- Purpose: hold the front ends of two housing halves together on a pen-style rotary tool, where no screw fits. It is turned on by hand.
- Datum: the shoulder at the front of the neck. The neck behind it is 15.8 mm across.
- Nose: 12.2 mm across, reaching 5.4 mm forward of the shoulder, split lengthwise. It carries a right-hand thread of 1.5 mm pitch, 13.1 mm over its crests.
- A spindle 8 mm across turns in the middle at up to 18,000 rpm and must not be touched.
- The chuck nut's rear face is 13 mm in front of the shoulder; fingers need room between.
- The user's fingers rest here, so it may be 18 mm across at most.
- Moulds have no unscrewing cores.
- 200,000 a year.

The thread has to leave the mould without being unscrewed. It is therefore only about 0.3 mm deep on a 12.5 mm bore, and the ring stretches about 5 percent as it is pushed off a plain core. Acetal takes that stretch and springs back.

The ring is 7 mm long, which leaves 6 mm to the chuck nut. Its front wall is 1.3 mm thick and stays 0.3 mm clear of the nose, so the ring tightens on the shoulder and not on the nose's end. The thread runs on past the nose's own thread for the same reason. A 9.2 mm hole clears the spindle by 0.6 mm all round.

For the fingers, 56 shallow ribs cover the rear part, 16.1 mm across. They run along the axis and so come straight out of the mould. The front 2.8 mm is plain, with a rounded edge.

The model, in CadQuery:

```python
"""Nose ring. X runs rearward from its front face, so the housing's shoulder is at X 7.

The constants ending in _X, and nose_thread(), count from the tip of the chuck nut instead, 27 mm in front of the shoulder.
"""

import math
import cadquery as cq

SHOULDER_X = 27
PLAY = 0.1
RING_X, RING_D, RING_RIB_D, RING_PLAIN, RING_HOLE, RING_RIBS = 20, 15.4, 16.1, 2.8, 9.2, 56
NOSE_X = 21.6
NOSE_R = 6.1
NOSE_PITCH, NOSE_THREAD_X, NOSE_CREST = 1.5, 21.85, 6.55  # its flanks draw the shells together as the ring is tightened
RING_THREAD_H = 0.3  # shallow, so that the ring strips off a plain core and needs no unscrewing one


def turned(outline):
    """An outline of (x, radius), revolved about X."""
    return cq.Workplane("XY").polyline(outline).close().revolve(360, (0, 0, 0), (1, 0, 0))


def nose_thread(half_turn, play=0):
    """Half a turn of the right-hand thread on the nose, from +Y over the top."""
    x, root, crest = NOSE_THREAD_X + half_turn * NOSE_PITCH / 2, NOSE_R - 0.1, NOSE_CREST + play / 5
    path = cq.Wire.makeHelix(NOSE_PITCH, NOSE_PITCH / 2, NOSE_R).moved(
        cq.Location(cq.Plane.named("YZ", (x, 0, 0)))
    )
    return (
        cq.Workplane("XY")
        .polyline([
            (x - 0.55 - play, root),
            (x + 0.55 + play, root),
            (x + 0.15 + play, crest),
            (x - 0.15 - play, crest),
        ])
        .close()
        .sweep(path, isFrenet=True)
    )


def ring_bore():
    """The room in the nose ring. Its thread runs half a turn past the shells', so that it tightens on the shoulder."""
    length, floor, r = SHOULDER_X - RING_X, NOSE_X - RING_X - 3 * PLAY, NOSE_CREST - RING_THREAD_H
    bore = turned([(0, 0), (length, 0), (length, r + 0.04), (floor, r - 0.02), (floor, RING_HOLE / 2), (0, RING_HOLE / 2)])
    for half_turn in range(8):
        thread = nose_thread(half_turn, PLAY).rotate((0, 0, 0), (1, 0, 0), 180 * half_turn)
        bore = bore.union(thread.translate((-RING_X, 0, 0)))
    return bore


def rib_outline(r):
    """The corners of the ribbed section with its crests at radius r."""
    points = []
    for k in range(RING_RIBS):
        for share, depth in ((0, 0), (0.5, 0), (0.75, 0.2)):
            angle = math.radians((k + share) * 360 / RING_RIBS)
            points.append(((r - depth) * math.cos(angle), (r - depth) * math.sin(angle)))
    return points


def make_nose_ring():
    length = SHOULDER_X - RING_X
    body = (
        turned([(0, 0), (length, 0), (length, RING_D / 2 + 0.05), (0, RING_D / 2 - 0.05)])
        .faces("<X")
        .edges()
        .fillet(0.6)
    )
    ribs = (
        cq.Workplane("YZ", origin=(RING_PLAIN, 0, 0))
        .polyline(rib_outline(RING_RIB_D / 2 - 0.05))
        .close()
        .workplane(offset=length - RING_PLAIN)
        .polyline(rib_outline(RING_RIB_D / 2))
        .close()
        .loft(ruled=True)
    )
    return body.union(ribs).cut(ring_bore())


result = make_nose_ring()
```
